- Removable underside of a motor housing on a robot's arm. Dealers open it with a hex key to reach plugs and filters.
- Datum: brush shaft's axis, x across, y to the rear, z up.
- The side walls are 69 mm apart inside. Their lower edges run at z = -30 from y = -24.5 to 77, then rise at 45 degrees to y = 115, z = 8.
- Front plate: its back is at y = -24.5. An M4 screw comes through it at x = 0, z = -23. A 9 mm grommet stands 1.5 mm out of its back at x = 24.5, z = -22.5.
- Rear: a fixed tab lies inside the slope, with M4 nuts at x = ±12, 12 mm down from its top.
- The motor's fan blows out behind y = 76, through a foam filter 33 mm long that lies on this part.
- 200 a year, in dust.

It must come off from below with few screws and still let the air out. One strip of 1.5 mm 5052 aluminium follows the walls' edges with two bends. It is 68.4 mm wide, which leaves 0.3 mm to each wall, so it drops out without sticking.

The front end turns up as a 15 mm lip behind the front plate. A clinched nut in it takes the screw from the front. The slope lies on the tab and takes two more screws, through 5.1 mm holes that allow for errors in bending. Three screws hold it in all.

Five slots of 50 x 3 mm in the slope let out the air, some 740 mm². They all lie behind y = 76 and under the filter, which is rinsed on the floor once that is off.

One corner of the lip is cut down to make room for the grommet, whose soft rim it just touches. The nut's hole ends little more than 1 mm from the bend, so it is drilled after bending. The cut-down corner is left only 3.3 mm high, and a bending die needs some 6 mm to rest on, so the lip is bent whole and this corner milled away afterwards. Everything else is laser-cut.

CAD program (build123d, mm):

```python
"""Head floor."""

import math
from build123d import *

SHEET = 1.5
CLEAR = {3: 3.4, 4: 4.5, 5: 5.5, 6: 6.6, 8: 8.4}
CLINCH_HOLE = {3: 4.2, 4: 5.4, 8: 10.5}
SIDES = (-1, 1)
ARM_L = 412
END_PLATE_T = 3
REACH = 530
HEAD_W, HEAD_FRONT, HEAD_BOTTOM, HEAD_HEEL = 72, -26, -30, 77
HEAD_BACK = REACH - ARM_L - END_PLATE_T
HEAD_KNEE = HEAD_BOTTOM + HEAD_BACK - HEAD_HEEL  # the back slants at 45 degrees
FACE_SCREWS = [(-30.5, 5), (30.5, 5), (0, -23)]
LEAD_HOLE = (24.5, -22.5)
SHELL_FRONT = HEAD_FRONT + SHEET
HEAD_FLOOR_W = HEAD_W - 2 * SHEET - 0.6
HEAD_LIP_TOP = -15
TAB_SCREWS = [(s * 12, 12) for s in SIDES]
SHELL_PLAY = 0.6  # added to the holes that lie across the shell's bends
VENT_W, VENT_PITCH = 3, 5
OUTLETS, OUTLET_L, OUTLET_AT = 5, 50, 35
UP = (Align.CENTER, Align.CENTER, Align.MIN)


def cos(angle):
    return math.cos(math.radians(angle))


def at(origin, z, x=None):
    """A place with its z axis along z."""
    return Location(Plane(origin=origin, x_dir=x, z_dir=z))


def block(x, y, z, mode=Mode.ADD):
    """A box between two values on each axis."""
    with Locations((sum(x) / 2, sum(y) / 2, sum(z) / 2)):
        Box(abs(x[1] - x[0]), abs(y[1] - y[0]), abs(z[1] - z[0]), mode=mode)


def holes(d, depth, way, points):
    """Holes that run from each point along the way."""
    with Locations(*[at(p, way) for p in points]):
        Cylinder(d / 2, depth, align=UP, mode=Mode.SUBTRACT)


def corners(sketch, *points):
    return [sketch.vertices().sort_by_distance((*p, 0))[0] for p in points]


def folded(line, t):
    """The section of a bent sheet: the metal lies to the left of the line."""
    ways = [(Vector(*b) - Vector(*a)).normalized() for a, b in zip(line, line[1:])]
    pairs = list(zip(ways[:1] + ways, ways + ways[-1:]))
    other = [(x - t * (a.Y + b.Y) / (1 + a.dot(b)), y + t * (a.X + b.X) / (1 + a.dot(b))) for (x, y), (a, b) in zip(line, pairs)]
    with BuildSketch() as section:
        Polygon(*line, *other[::-1], align=None)
        for p, q, (a, b) in list(zip(line, other, pairs))[1:-1]:
            outside, inside = (p, q) if a.cross(b).Z > 0 else (q, p)
            fillet(corners(section, inside), t)
            fillet(corners(section, outside), 2 * t)
    return section.sketch


SLANT = at((0, HEAD_BACK, HEAD_KNEE + SHEET / cos(45)), (0, 1, -1), (1, 0, 0))  # where the floor lies on the back's tab; y runs down the slant

with BuildPart() as floor:
    extrude(Plane.YZ * folded([(SHELL_FRONT, HEAD_LIP_TOP), (SHELL_FRONT, HEAD_BOTTOM), (HEAD_HEEL, HEAD_BOTTOM), (HEAD_BACK, HEAD_KNEE)], SHEET), HEAD_FLOOR_W / 2, both=True)
    block((LEAD_HOLE[0] - 5, HEAD_W), (SHELL_FRONT, 0), (HEAD_BOTTOM + 2 * SHEET + 0.3, 0), Mode.SUBTRACT)  # the lip passes under the camera's grommet
    holes(CLINCH_HOLE[4], SHEET, (0, 1, 0), [(x, SHELL_FRONT, z) for x, z in FACE_SCREWS[2:]])
    with BuildSketch(Plane(SLANT)):
        with Locations(*TAB_SCREWS):
            Circle((CLEAR[4] + SHELL_PLAY) / 2)
        with Locations((0, OUTLET_AT)), GridLocations(1, VENT_PITCH, 1, OUTLETS):
            SlotOverall(OUTLET_L, VENT_W)
    extrude(amount=2 * SHEET, both=True, mode=Mode.SUBTRACT)

result = floor.part
```
